- Raises and holds one end of the beam that carries a tablet press's lower pressing roll.
- Heights are from the middle of the nut wheel, z = 0, with the screw at travel 0.
- Nut: bronze, Tr28x5, z = -23 to 25. It turns; the screw must only slide, from -10.2 to +5 mm.
- Guide: 30 mm bore, z = 85 to 183.
- Key: a fixed 10 mm round tip at z = 170, square to the beam's cross pin, reaching to 11 mm from the axis.
- Beam: a 20 mm cross pin at z = 257.4, in a fork 30.4 mm wide.
- Housing floor: z = -57 to -45.2, with a 16.5 mm hole and open room below. It must end the travel both ways.
- Load: 33.6 kN downward, in pulses.
- Grease below, powder dust above. 60 a year.

The load is pure thrust, so one turned bar of 42CrMo4 serves as thread, guide and eye. Its thinnest loaded section is the 22 mm thread run-out: 33.6 kN / 380 mm² = 88 MPa.

The thread runs from z = -35 to 39, so the nut stays filled at both ends of travel. Its ends are chamfered 3 mm, to below the root, which leaves no thin first thread.

Above it, a 29.94 mm shank slides in the guide with 0.06 mm play and fits the beam's fork with about 0.2 mm each side. The key's slot is 10.1 mm wide and leaves 1 mm beyond each end of travel, so the key never acts as a stop.

The floor does that. The shoulder at z = -35 lands on it after 10.2 mm down. Below, a 16 mm tail passes through and is threaded M16 for a nut that stops the upward travel.

The key's slot needs a cover against the powder. It ends at z = 186.3, and a guide that ends at 183 leaves it open by 3.3 mm at travel 0 and by 8.3 mm at +5; powder falls in and packs round the key. The guide's designer is therefore asked for a lip 10 mm high, up to z = 193, round the half of the guide on the slot's side, which covers the slot at every setting. The half toward the pressing roll stays at 183, because the roll passes close over it as the beam is put in and would strike a higher one.

The model, in CadQuery:

```python
"""Jack screw."""

import math
import cadquery as cq

PLAY = 0.06  # a running fit, taken off the shaft

DIE_TABLE_Z = 1304
PUNCH_L = 133.6
PRESS_DEPTH = 9
ROLL_D = 178
LOWER_ROLL_Z = DIE_TABLE_Z - PRESS_DEPTH - PUNCH_L - ROLL_D / 2
JACK_Z = 815
JACK_LEAD = 5
JACK_PIN_D = 20
JACK_SHANK_D = 30
JACK_KEY_Z = 985
JACK_RANGE = (-10.2, 5)
JACK_THREAD_Z = (-35, 39)
JACK_TAIL_D = 16
JACK_TAIL_END = -85
JACK_SLOT_FLOOR = 10.5
TR_D = 28
TR_PITCH_D = 25.5
TR_ROOT_D = 22.5
TR_PLAY = 0.15
TR_CHAMFER = 3  # at both ends of the screw's thread, to below its root
EDGE = 2
SHOULDER_EDGE = 0.5


def tr_gap(d):
    """The width of the jack thread's groove at a diameter."""
    return JACK_LEAD / 2 + TR_PLAY + (d - TR_PITCH_D) * math.tan(math.radians(15))


z0, z1 = JACK_THREAD_Z
eye, key = LOWER_ROLL_Z - JACK_Z, JACK_KEY_Z - JACK_Z
top = eye + 20
neck_end = z1 + 2 * JACK_LEAD
tail_r = JACK_TAIL_D / 2
thread_r = TR_D / 2
neck_r = thread_r - TR_CHAMFER
shank_r = (JACK_SHANK_D - PLAY) / 2

screw = (
    cq.Workplane("XZ")
    .polyline([
        (0, JACK_TAIL_END),
        (tail_r - EDGE, JACK_TAIL_END),
        (tail_r, JACK_TAIL_END + EDGE),
        (tail_r, z0),
        (neck_r, z0),
        (thread_r, z0 + TR_CHAMFER),
        (thread_r, z1 - TR_CHAMFER),
        (neck_r, z1),
        (neck_r, neck_end),
        (shank_r - SHOULDER_EDGE, neck_end),
        (shank_r, neck_end + SHOULDER_EDGE),
        (shank_r, top - EDGE),
        (shank_r - EDGE, top),
        (0, top),
    ])
    .close()
    .revolve(360, (0, 0, 0), (0, 1, 0))
)

# the key screw keeps it from turning
slot_low, slot_high = key - JACK_RANGE[1] - 1, key - JACK_RANGE[0] + 1
slot_w = 2 * 5.05
slot = (
    cq.Workplane("YZ", origin=(-20, 0, (slot_low + slot_high) / 2))
    .slot2D(slot_high - slot_low + slot_w, slot_w, 90)
    .extrude(20 - JACK_SLOT_FLOOR)
)
pin_hole = (
    cq.Workplane("XZ", origin=(0, 0, eye))
    .circle((JACK_PIN_D + 0.1) / 2)
    .extrude(16, both=True)
)
screw = screw.cut(slot).cut(pin_hole)

# The right-handed groove lies on +x at z = middle.
middle = JACK_LEAD / 2
mouth_d = TR_PITCH_D + 3.5
first = middle + JACK_LEAD * math.floor((z0 - middle) / JACK_LEAD - 0.4)
coil = (
    cq.Workplane("XZ")
    .polyline([
        (d / 2, s * tr_gap(d) / 2)
        for d, s in ((TR_ROOT_D, -1), (mouth_d, -1), (mouth_d, 1), (TR_ROOT_D, 1))
    ])
    .close()
    .sweep(cq.Wire.makeHelix(JACK_LEAD, JACK_LEAD, TR_PITCH_D / 2), isFrenet=True)
)
for k in range(math.ceil((z1 - first) / JACK_LEAD + 0.4)):
    screw = screw.cut(coil.translate((0, 0, first + k * JACK_LEAD)))

result = screw
```
